On the left flank of a robotic mower's shell a slanting opening is to be filled with a dark grille-like trim that keeps grass and fingers out; no air needs to pass. Seen from the side and measured in mm rearward and up from its lower front corner, the opening runs through (0,0), (15,-1), (38,53), (79,93), (53,119) and (15,65), with corner radii of 3, 3, 90, 14, 10 and 140. The shell's wall is 3.5 mm thick there, gently curved, and faces 35° forward of sideways and 17° upward. The trim is put in from behind, must bear a thumb's push, and sees sun, hose water and -10 to 50 °C; yearly need 100,000.

As no air has to pass, I keep the trim closed: a blind honeycomb looks like a grille but lets in neither grass nor water. It is moulded in ASA, which stands the sun.

A flange 2.2 mm thick follows the inside of the shell's wall and reaches 6 mm past the opening, less at the upper tip. It leaves 0.15 mm for adhesive, and a thumb pressing from outside is carried by that bond. Within the flange a shallow cup sinks behind the wall, so the opening's own edge frames it.

The cup's floor is part of a sphere of 257 mm radius, 2.2 mm thick; the dome is stiffer than a flat plate. The hexagons are 4.1 mm across flats at 5.2 mm pitch and only 0.7 mm deep. They all open along one direction, so the cavity forms them without slides. Sides without draft would drag on the cavity, so these have 5°, which narrows their floors to 4.0 mm across flats.

The model, in CadQuery:

```python
"""Left insert.

SHELL_CAGE and INTAKE, the opening, are in the mower's coordinates: origin on the floor under the rear axle, +x to the rear, -y to the left.
The insert itself lies in the opening's slanting plane: its origin is 35 mm rearward and 62 mm up from the lower front corner, +z points outward and +y up.
"""

import math
import cadquery as cq

DRAFT = 1.0
CAGE_FOOT = 88
SHELL_WALL = 3.5  # thickness of the shell round the opening
SHELL_CAGE = [
    (-475, -475, 162, 142, 136, 22, 151, 160), (-440, -440, 182, 148, 160, 22, 156, 165), (-400, -400, 200, 154, 179, 24, 161, 171),
    (-350, -345, 219, 161, 197, 26, 167, 178), (-295, -280, 238, 167, 214, 28, 173, 184), (-240, -210, 251, 171, 227, 28, 176, 188),
    (-195, -148, 259, 173, 235, 28, 178, 190), (-165, -109, 263, 174, 239, 28, 179, 191), (-147, -88, 264, 175, 240, 28, 180, 192),
    (-128, -64, 265, 186, 238, 30, 201, 206), (-108, -40, 266, 188, 237, 28, 207, 210), (-55, -5, 266, 186, 236, 28, 208, 210),
    (10, 35, 265, 180, 236, 34, 209, 210), (70, 80, 262, 171, 237, 40, 210, 209), (120, 125, 255, 163, 237, 44, 208, 208),
    (175, 175, 244, 158, 230, 50, 204, 205)]
INTAKE_AT, INTAKE_WAY = (-110, -186, 185), (-0.55, -0.78, 0.3)
INTAKE = [(-145, -186, 123, 3), (-130, -198, 122, 3), (-107, -199, 176, 90), (-66, -195, 216, 14), (-92, -165, 242, 10), (-130, -180, 188, 140)]
MESH = [(-29, -65), (-16, -66), (0, -10), (24, 34), (8, 60), (0, 60), (-20, 1)]  # in the intake's plane
MESH_PITCH, MESH_CELL, MESH_DEEP, MESH_DRAFT, MESH_R, MESH_CENTRE = 5.2, 4.1, 0.7, 5, 257, (-27, -15, -256)  # the cell is measured at its mouth


def tan(degrees):
    return math.tan(math.radians(degrees))


def polar(r, degrees):
    return r * math.cos(math.radians(degrees)), r * math.sin(math.radians(degrees))


def outline(points, grow=0.0, z=0.0):
    """A polygon through (x, y) or (x, y, corner radius), grown all round."""
    corners = [cq.Vector(p[0], p[1], z) for p in points]
    turn = math.copysign(1, sum(a.x * b.y - b.x * a.y for a, b in zip(corners, corners[1:] + corners[:1])))
    spots = []
    for k, (p, c) in enumerate(zip(points, corners)):
        u, v = (c - corners[k - 1]).normalized(), (corners[(k + 1) % len(points)] - c).normalized()
        bend = math.atan2(u.cross(v).z, u.dot(v))
        c = c + cq.Vector(u.y + v.y, -u.x - v.x, 0).normalized() * (turn * grow / math.cos(bend / 2))
        if len(p) < 3 or not p[2]:
            spots.append([c])
            continue
        r = max(p[2] + grow * turn * math.copysign(1, bend), 0.3)
        leg = r * math.tan(abs(bend) / 2)
        spots.append([c - u * leg, c + (v - u).normalized() * (r / math.cos(bend / 2) - r), c + v * leg])
    edges = []
    for here, there in zip(spots, spots[1:] + spots[:1]):
        if len(here) == 3:
            edges.append(cq.Edge.makeThreePointArc(*here))
        if (there[0] - here[-1]).Length > 1e-6:
            edges.append(cq.Edge.makeLine(here[-1], there[0]))
    return cq.Wire.assembleEdges(edges)


def drafted(points, z0, z1, draft=DRAFT, grow=0.0):
    """The outline at z0, narrowing toward z1."""
    return cq.Solid.makeLoft([outline(points, grow, z0), outline(points, grow - abs(z1 - z0) * tan(draft), z1)], True)


def faired(points, steps):
    """Points on the cubic B-spline of a control polygon; it starts and ends on the polygon."""
    p = [points[0] * 2 - points[1], *points, points[-1] * 2 - points[-2]]
    out = []
    for i in range(len(points) - 1):
        for t in (k / steps for k in range(steps)):
            out.append((p[i] * (1 - t) ** 3 + p[i + 1] * (3 * t**3 - 6 * t * t + 4) + p[i + 2] * (1 + 3 * t + 3 * t * t - 3 * t**3) + p[i + 3] * t**3) * (1 / 6))
    return [*out, points[-1]]


def inset(net, wall, axis, centre):
    """A net of points moved inward by wall; each point keeps its place along axis."""
    out = []
    for i, row in enumerate(net):
        out.append([])
        for j, p in enumerate(row):
            n = (net[min(i + 1, len(net) - 1)][j] - net[max(i - 1, 0)][j]).cross(row[min(j + 1, len(row) - 1)] - row[max(j - 1, 0)]).normalized()
            n = n - axis * n.dot(axis)
            out[-1].append(p + n * (math.copysign(1, n.dot(centre - p)) * wall / n.dot(n)))
    return out


def arch(points):
    """A smooth curve through the points, closed by a straight line."""
    return cq.Wire.assembleEdges([cq.Edge.makeSpline(points, parameters=list(range(len(points)))), cq.Edge.makeLine(points[-1], points[0])])


def one(shape):
    """The largest solid of a result."""
    return max(shape.Solids(), key=lambda s: s.Volume())


def hoop(x_foot, x_top, crown, y, z, r, hip_y, foot_y):
    top = [(v, crown - (crown - z) * (v / y) ** 2.4) for v in (0, 0.3 * y, 0.58 * y, y - r)]
    hip_z = z - min(r, 0.35 * (z - CAGE_FOOT))
    side = [(y, z), (hip_y, hip_z), ((hip_y + foot_y) / 2 + 1.7, (hip_z + CAGE_FOOT) / 2), (foot_y, CAGE_FOOT)]
    half = [cq.Vector(x_foot + (x_top - x_foot) * min((w - CAGE_FOOT) / (z - CAGE_FOOT), 1) ** 1.8, v, w) for v, w in top + side]
    return faired([cq.Vector(p.x, -p.y, p.z) for p in half[:0:-1]] + half, 2)


def hull_net(wall):
    net = list(zip(*(faired(line, 2) for line in zip(*(hoop(*row) for row in SHELL_CAGE)))))
    return inset(net, wall, cq.Vector(1, 0, 0), cq.Vector(0, 0, CAGE_FOOT))


def hull(wall):
    """The shell's top and sides, wall deep under the surface."""
    return cq.Solid.makeLoft([arch([cq.Vector(p.x, p.y, CAGE_FOOT - 2 * wall) if j in (0, len(row) - 1) else p for j, p in enumerate(row)]) for row in hull_net(wall)])


def intake_plane():
    way = cq.Vector(*INTAKE_WAY)
    return cq.Plane(INTAKE_AT, xDir=cq.Vector(0, 0, 1).cross(way), normal=way)


def intake_outline():
    flat = [intake_plane().toLocalCoords(cq.Vector(x, y, z)) for x, y, z, _ in INTAKE]
    return [(p.x, p.y, corner[3]) for p, corner in zip(flat, INTAKE)]


def intake_patch(grow):
    """The shell's inner surface at the left intake, in the intake's own coordinates."""
    inner = max(hull(SHELL_WALL + 0.15).Faces(), key=lambda face: face.Area())
    place = cq.Location(intake_plane())
    column = cq.Solid.extrudeLinear(cq.Face.makeFromWires(outline(intake_outline(), grow, -40)), cq.Vector(0, 0, 70))
    return inner.intersect(column.moved(place)).Faces()[0].moved(place.inverse)


def mesh_ball(sink=0.0):
    ball = cq.Solid.makeSphere(MESH_R - sink, cq.Vector(0, 0, 0), cq.Vector(0, 0, 1), -90, 90, 360)
    return ball.moved(cq.Location(cq.Plane(MESH_CENTRE, xDir=(0, 0, -1), normal=(1, 0, 0))))


edge, patch, cells = intake_outline(), intake_patch(6), []
fields = [cq.Face.makeFromWires(outline(edge, -2.9 - MESH_CELL * 0.55)), cq.Face.makeFromWires(outline(MESH))]
for row in range(-15, 16):
    for column in range(-7, 7):
        x, y = (column + row % 2 / 2) * MESH_PITCH, row * MESH_PITCH * math.sqrt(3) / 2
        if all(field.distance(cq.Vertex.makeVertex(x, y, 0)) < 1e-6 for field in fields):
            u, v = x - MESH_CENTRE[0], y - MESH_CENTRE[1]
            w = math.sqrt(MESH_R**2 - u * u - v * v)
            levels = [[cq.Vector(x + a, y + b, MESH_CENTRE[2] + w + rise - (a * u + b * v) / w) for a, b in (polar((MESH_CELL + 2 * rise * tan(MESH_DRAFT)) / math.sqrt(3), 30 + 60 * k) for k in range(6))]
                      for rise in (-MESH_DEEP, 2 - MESH_DEEP)]  # the floor, and a level clear of the surface
            cells.append(cq.Solid.makeLoft([cq.Wire.makePolygon(level, close=True) for level in levels], True))

cup = cq.Solid.extrudeLinear(patch.moved(cq.Location((0, 0, -1))), cq.Vector(0, 0, -15))
flange = cq.Solid.extrudeLinear(patch, cq.Vector(0, 0, -2.2))
trim = (
    cq.Workplane(obj=cup)
    .intersect(drafted(edge, 8, -30, 1, 0.4), clean=False)  # cup
    .union(flange, clean=False)  # flange behind the shell's wall
    .cut(mesh_ball(2.2), clean=False)
    .cut(one(drafted(edge, 12, -20, 1, -1.9).cut(mesh_ball())), clean=False)
    .cut(cq.Solid.makeBox(120, 20.5, 42, cq.Vector(-60, 59.5, -30)), clean=False)
    .cut(cq.Compound.makeCompound(cells), clean=False)  # honeycomb
)

result = cq.Workplane(obj=one(trim.val()))
```
